A toy robot has a round smoked lens in the middle of its chest. This part is the red border that shows round the lens and centres it. Measure forward from the inside face of the chest's front wall.

- The wall is 1.6 mm thick and has a 16.9 mm round hole.
- The room behind the wall is 18.5 mm across.
- The lens has a barrel 14.2 mm across. Its flange, 16.8 mm across, has its front face 1 mm behind the datum.
- The lens's front edge stands 1.8 mm ahead of the datum.
- Children will press and pick at the border. It must not come out forward.
- Indoor use; 200,000 a year.

The border must fill the gap between hole and lens and resist being picked out. I mould it in red ABS, so the colour cannot wear off and the ring can be glued to its neighbours.

The body is 16.8 mm across, 0.1 mm under the hole. Its 14.3 mm bore leaves the lens the same play, and a 1.25 mm wall between them.

A flange 18.4 mm across and 1 mm thick lies behind the chest wall. It overlaps the hole by 0.75 mm all round, so a pull from the front ends on plastic and not on glue. The lens's flange rests on its back. Glue holds the ring against a push inward.

The front stands 1.9 mm from the datum, 0.3 mm proud of the chest, so the border reads as a separate ring. The mould parts at the back of the flange and needs no slides.

CAD program (CadQuery, mm):

```python
"""Lens ring."""

import cadquery as cq

WALL = 1.6
LENS_D = 14.2
RING_D = 16.8

result = (
    cq.Workplane("XY")
    .circle(RING_D / 2)
    .extrude(WALL + 0.3)
    .faces("<Z")
    .workplane()
    .circle(RING_D / 2 + 0.8)
    .extrude(1)
    .faces("<Z")
    .workplane()
    .hole(LENS_D + 0.1)
)
```
